Three cylinder eyes on a hydraulic crane share one pin design.

- Each eye is 25 mm wide with a 20.1 mm bore, and sits between two steel lugs 10 mm thick and 26 mm apart, reamed to 20 mm.
- The strongest cylinder pushes with 35.3 kN, many times a shift.
- The pin must neither turn nor creep out, and must come out from one side for service.
- On that side a 4 mm locking plate lies on the lug, to which an M6 screw, 28 mm from the pin's axis, fixes it. Its opening is a 19.4 mm circle cut by two flats 13.4 mm apart. An M8 screw with a 24 mm washer closes it from outside.
- On the other side nothing may stand out from the lug.
- Grease, damp and workshop dust.
- 60 a year.

Between eye and lugs the pin bends. Half the force, 17.7 kN, acts on a lever of about 11.75 mm: 207 N m, or 266 MPa in a 20 mm pin. Structural steel S355 would have only a third in hand, so I take 42CrMo4, which in its hardened and tempered state yields only at more than twice that stress.

The body is 19.95 mm in diameter, to slide into the reamed lugs, and 46 mm long, exactly over both of them. Its far end is flush and has a 1 mm chamfer to find the holes.

The outer end carries a tongue of 19 mm diameter with two flats 13 mm apart, which the locking plate holds against turning. The tongue is 3.5 mm high, 0.5 mm less than the plate. The washer therefore clamps the plate against the pin's shoulder, and the pin can't creep either way. The M8 thread is 17 mm deep, and also takes a puller screw.

The pin is turned, the flats are milled, and then it is ground. Grease keeps off the damp.

The part in FreeCAD (millimetres):

```python
"""Eye pin."""

import math
import FreeCAD as App
import Part
from FreeCAD import Vector

PLATE = 10
PITCH = {3: 0.5, 4: 0.7, 5: 0.8, 6: 1, 8: 1.25, 10: 1.5, 12: 1.75, 16: 2, 20: 2.5}
SMALL_PIN = 20
PIN_PLAY = 0.05
SMALL_KEEPER = {"thick": 4, "screw": 8, "depth": 17, "tongue": 19, "flats": 13}
TONGUE_SHORT = 0.5
TELE_LUG_GAP = 26


def core(thread):
    return round(thread - PITCH[thread], 1)


def blind(d, depth):
    """The room of a drilled hole under z = 0, with the drill's point."""
    tip = -depth - d / 2 / math.tan(math.radians(59))
    half = Part.makePolygon([
        Vector(0, 0, 0),
        Vector(d / 2, 0, 0),
        Vector(d / 2, 0, -depth),
        Vector(0, 0, tip),
        Vector(0, 0, 0),
    ])
    return Part.Face(half).revolve(Vector(0, 0, 0), Vector(0, 0, 1), 360)


def tap(shape, thread, place, depth):
    """Blind tapped hole, drilled three pitches deeper."""
    hole = Part.makeCylinder(thread / 2, depth, place, Vector(0, 0, -1))
    room = blind(core(thread), depth + 3 * PITCH[thread]).translated(place)
    return shape.cut(hole).cut(room)


def tongue(keeper, height):
    """The two flats by which a keeper stops its pin from turning."""
    r = keeper["tongue"] / 2
    y = keeper["flats"] / 2
    x = math.sqrt(r**2 - y**2)
    section = Part.Wire([
        Part.LineSegment(Vector(-x, -y, 0), Vector(x, -y, 0)).toShape(),
        Part.Arc(Vector(x, -y, 0), Vector(r, 0, 0), Vector(x, y, 0)).toShape(),
        Part.LineSegment(Vector(x, y, 0), Vector(-x, y, 0)).toShape(),
        Part.Arc(Vector(-x, y, 0), Vector(-r, 0, 0), Vector(-x, -y, 0)).toShape(),
    ])
    return Part.Face(section).extrude(Vector(0, 0, height))


d = SMALL_PIN
length = TELE_LUG_GAP + 2 * PLATE
keeper = SMALL_KEEPER
top = keeper["thick"] - TONGUE_SHORT

piece = Part.makeCylinder((d - PIN_PLAY) / 2, length, Vector(0, 0, -length))
piece = piece.makeChamfer(1, [e for e in piece.Edges if e.BoundBox.ZMax < -length + 0.01])
piece = piece.fuse(tongue(keeper, top)).removeSplitter()
piece = tap(piece, keeper["screw"], Vector(0, 0, top), keeper["depth"])

result = piece
Part.show(result)
```
